A hollow shaft carries the drive of a robot's wrist along its forearm. Positions run toward the wrist from the rear face of the rear bearing.

- Rear: roller bearing 25 × 47 × 12 at 0 to 12. A spur gear, bore 25, sits at −28 to 0 with a 6 × 4 × 16 key. Its M6 set screw presses on the key.
- Front: two ball bearings 25 × 62 × 17 at 810.5 to 844.5, which fix the shaft lengthwise. Behind them lies a backing ring, bore 25 and 2 thick.
- Beyond them a mitre gear, bore 25, from 845 to a bearing at 864.5, with the same key.
- A lip seal for Ø28 runs on the shaft at 762 to 769.
- Outside is another tube, bore 31, turning separately.
- Inside, a Ø12 shaft turns separately. It needs a needle bearing 12 × 18 × 12 near each end, set well back from the ends.
- 18 N m at peak, about 1,370 rpm.
- 150 a year.

Between a 31 mm bore outside and a 12 mm shaft inside, the room is a thin ring. I take drawn C45 tube, ground to 27.9 with a 17 bore. That leaves 1.5 mm to the outer tube and suits the seal's size. Its first whirling speed over the 0.8 m span is near 6,000 rpm, so no middle bearing is needed.

A lip needs a track of at least 45 HRC, and drawn C45 is far below that. So the tube is induction-hardened to 50 HRC from 755 to 776, which is 7 mm more than the seal at either end. The last grinding comes after it and takes out what the heat has bent. The lip also has to pass the rear keyseat and the rear step, which is 1.45 mm high and has a sharp edge. A chamfer that a lip can climb would reach down to about 25.5 and leave the rear bearing no shoulder. So the seal goes on before the rear key and bearing, over a tapered fitting sleeve, bore 25.1 and 28.2 outside, that covers the tube's end up to the step and is then drawn off.

Both ends are turned down to 25, with ground seats 0.01 over size for the bearings. Beyond them the ends are slightly under 25, so the gears slide on. The front step is only 1.5 mm high, which is why the backing ring is there. The tube is 891.5 long and stops 1 mm short of the bearing in the mitre gear.

The needle bearings press into bores 40 deep. These run under the 2.5 mm keyseats and leave about 1 mm of wall there. The torque goes through the sides of the seat, so I accept it, but the seats must not be cut deeper. The rear gear's set screw does press the key onto that wall. At the usual 8 N m it pushes with about 6.7 kN and could dent it, so it is tightened to 2 N m only (1.7 kN) and set with thread locker. That is enough, since a spur gear does not push along the shaft.

The part in build123d (millimetres):

```python
"""J5 tube. z runs toward the wrist; the brief's zero, the rear face of the rear bearing, lies at z = 6."""

import math
from typing import NamedTuple
from build123d import *

FOREARM = 913
LEAD_IN = 0.5
PITCHES = {3: 0.5, 4: 0.7, 5: 0.8, 6: 1, 8: 1.25, 10: 1.5, 12: 1.75, 16: 2, 20: 2.5}
TAP_DRILLS = {3: 2.5, 4: 3.3, 5: 4.2, 6: 5, 8: 6.8, 10: 8.5, 12: 10.2, 16: 14, 20: 17.5}
CLEARANCES = {3: 3.4, 4: 4.5, 5: 5.5, 6: 6.6, 8: 9, 10: 11, 12: 13.5}
COUNTERBORES = {4: 8, 5: 10, 6: 11, 8: 15, 10: 18, 12: 20}
BEARINGS = {"6001": (12, 28, 8), "6003": (17, 35, 10), "NU1005": (25, 47, 12), "6305": (25, 62, 17), "6810": (50, 65, 7), "6907": (35, 55, 10), "6908": (40, 62, 12)}
SLIP = 0.04
BEARING_PRESS = 0.01
CUP_PRESS = 0.025
GEAR_PRESS = 0.02
SHIM_T = 0.5


class Key(NamedTuple):
    """A parallel key, DIN 6885 A, and how deep it sits in its shaft."""
    width: float
    height: float
    length: float
    sunk: float

    def top(self, shaft):
        return shaft / 2 - self.sunk + self.height


SMALL_KEY = Key(4, 4, 20, 2.5)
FLAT_KEY = Key(6, 4, 16, 2.5)


class Mitre(NamedTuple):
    """A straight mitre gear: front and back are measured from its apex."""
    module: float
    teeth: int
    face: float
    shaft: float
    front: float
    back: float
    hub: float
    key: Key
    press: float = 0


STAGES = {"J4": (90, 6, 90), "J5": (85, -22, -90), "J6": (80, -50, 0)}  # the gear's teeth, its rear face, the motor's angle from the top
J5_TUBE, J5_TUBE_END, J5_TUBE_BORE, NEEDLE, NEEDLE_DEPTH = 28, 25, 17, (12, 18, 12), 40
J6_SHAFT_D = 12
LARGE_MITRE, SMALL_MITRE = Mitre(2, 26, 9, J5_TUBE_END, 25, 39, 38, FLAT_KEY), Mitre(1.5, 20, 6, J6_SHAFT_D, 11.5, 34, 22, SMALL_KEY, GEAR_PRESS)
HOLLOW_MITRE = LARGE_MITRE._replace(back=62, hub=40)  # on the J5 tube; the J6 shaft's locating bearing sits in it


def on_x(x, y=0, z=0, way=1):
    return Plane((x, y, z), (0, 0, 1), (way, 0, 0))


def on_z(z, x=0, y=0, way=1):
    return Plane((x, y, z), (1, 0, 0), (0, 0, way))


def broken(points):
    """A closed outline with its chamfers worked in: a third number above zero is the chamfer at that corner."""
    out = []
    for before, point, after in zip([points[-1], *points], points, [*points[1:], points[0]]):
        size = point[2] if len(point) > 2 else 0
        for other in (before, after) if size > 0 else (point,):
            share = size / math.dist(point[:2], other[:2]) if size > 0 else 0
            out.append((point[0] + (other[0] - point[0]) * share, point[1] + (other[1] - point[1]) * share))
    return out


def outline(points, plane):
    """A sketch through corners (u, v); a third number is a chamfer, or a radius if it is below zero."""
    with BuildSketch(plane) as sketch:
        Polygon(*broken(points), align=None)
        for point in points:
            if len(point) > 2 and point[2] < 0:
                fillet(sketch.vertices().sort_by_distance((*point[:2], 0))[0], -point[2])
    return sketch.sketch


def turned(profile, plane=Plane.XY, mode=Mode.ADD):
    """Revolves a profile of (radius, height) about the plane's normal."""
    return revolve(outline(profile, Plane(plane.origin, plane.x_dir, -plane.y_dir)), Axis(plane.origin, plane.z_dir), mode=mode)


class Seat(NamedTuple):
    """A bored recess that runs in from a face, with a lead-in at its mouth."""
    name: str
    face: Plane
    d: float
    depth: float
    lead_in: float = LEAD_IN

    def profile(self):
        mouth = [(self.d / 2 + self.lead_in, 0), (self.d / 2, -self.lead_in)] if self.lead_in else [(self.d / 2, 0)]
        return [(0, 0), *mouth, (self.d / 2, -self.depth), (0, -self.depth)]


class Holes(NamedTuple):
    """A pattern of like holes that run in from a face. kind: clear, tap, ream or plain; sunk: the counterbore's depth; fine: a fine thread's pitch."""
    name: str
    face: Plane
    spots: list
    kind: str
    size: float
    depth: float
    through: bool = False
    sunk: float = 0
    fine: float = 0

    @property
    def pitch(self):
        return self.fine or PITCHES.get(self.size, 0)

    @property
    def d(self):
        return CLEARANCES[self.size] if self.kind == "clear" else self.size

    @property
    def drill(self):
        return {"tap": self.size - self.fine if self.fine else TAP_DRILLS.get(self.size), "ream": self.size - (0.2 if self.size < 13 else 0.5)}.get(self.kind, self.d)

    @property
    def drill_depth(self):
        return self.depth + {"tap": 3 * self.pitch, "ream": 0.5}.get(self.kind, 0)

    def profile(self):
        mouth = [(COUNTERBORES[self.size] / 2, 0), (COUNTERBORES[self.size] / 2, -self.sunk)] if self.sunk else []
        wall = [(self.d / 2, -self.sunk), (self.d / 2, -self.depth)]
        if self.through or self.kind == "clear":
            return [(0, 0), *mouth, *wall, (0, -self.depth)]
        pilot = [(self.drill / 2, -self.depth), (self.drill / 2, -self.drill_depth)] if self.drill < self.d else []
        return [(0, 0), *mouth, *wall, *pilot, (0, -self.drill_depth - self.drill / 2 / math.tan(math.radians(59)))]

    def places(self, lift=0):
        """Where a screw's head bears in each hole."""
        return [self.face.location * Pos(u, v, lift - self.sunk) for u, v in self.spots]

    def threads(self):
        return [{"male": False, "d": self.size, "pitch": self.pitch, "from": tuple(p.position), "to": tuple((p * Pos(0, 0, -self.depth)).position)} for p in self.places()]


def cutter(feature):
    with BuildPart() as tool:
        turned(feature.profile())
    return tool.part


def machine(*features):
    """Cuts seats and holes out of the part that is being built."""
    for feature in features:
        tool = cutter(feature)
        places = feature.places(feature.sunk) if isinstance(feature, Holes) else [feature.face.location]
        add([tool.moved(place) for place in places], clean=False, mode=Mode.SUBTRACT)


def keyseat(key, shaft, height):
    """Mills a key's seat into a shaft along z, on its +x side."""
    with BuildSketch(on_x(shaft / 2 - key.sunk, z=height)) as seat:
        SlotOverall(key.length, key.width)
    extrude(seat.sketch, key.height, mode=Mode.SUBTRACT)


def stepped_tube(outer, journal, bore, ends, seats):
    """A tube that is turned down at both ends. Its two bearing seats (k5; from, to) lie against the shoulders; gears slide onto what is beyond them."""
    (rear, front), ((start, first), (second, end)) = ends, seats
    slip, seat = (journal - SLIP / 2) / 2, (journal + BEARING_PRESS) / 2
    return [
        (bore / 2, rear), (slip, rear, LEAD_IN), (slip, start), (seat, start + LEAD_IN), (seat, first), (outer / 2, first),
        (outer / 2, second), (seat, second), (seat, end - LEAD_IN), (slip, end), (slip, front, LEAD_IN), (bore / 2, front),
    ]


J5_BEARING_FRONT, J6_BEARING_BACK = HOLLOW_MITRE.back + SHIM_T, SMALL_MITRE.back + SHIM_T + BEARINGS["6001"][2]  # from the wrist's centre
J5_BEARING_X = FOREARM - J5_BEARING_FRONT - 2 * BEARINGS["6305"][2]
J5_TUBE_REAR = STAGES["J5"][1]
J5_TUBE_FRONT = FOREARM - J6_BEARING_BACK - 1
BACKING_RING = (J5_TUBE_END, 35, 2)  # gives the 6305 pair the shoulder that the tube is too thin for
J5_JOURNALS = [(STAGES["J4"][1], STAGES["J4"][1] + BEARINGS["NU1005"][2]), (J5_BEARING_X - BACKING_RING[2], FOREARM - J5_BEARING_FRONT)]
J5_TUBE_GROUND = J5_TUBE - 0.1  # the lip seal runs on it: induction-hardened to 50 HRC from z = 761 to 782, before the last grinding
J5_TUBE_PROFILE = stepped_tube(J5_TUBE_GROUND, J5_TUBE_END, J5_TUBE_BORE, (J5_TUBE_REAR, J5_TUBE_FRONT), J5_JOURNALS)
J5_TUBE_SEATS = [Seat("needle bearing", on_z(J5_TUBE_REAR, way=-1), NEEDLE[1] - CUP_PRESS, NEEDLE_DEPTH), Seat("needle bearing", on_z(J5_TUBE_FRONT), NEEDLE[1] - CUP_PRESS, NEEDLE_DEPTH)]
J5_KEYS = (-4, J5_TUBE_FRONT - 10)

with BuildPart() as part:
    turned(J5_TUBE_PROFILE)
    machine(*J5_TUBE_SEATS)
    for height in J5_KEYS:
        keyseat(FLAT_KEY, J5_TUBE_END, height)

result = part.part
```
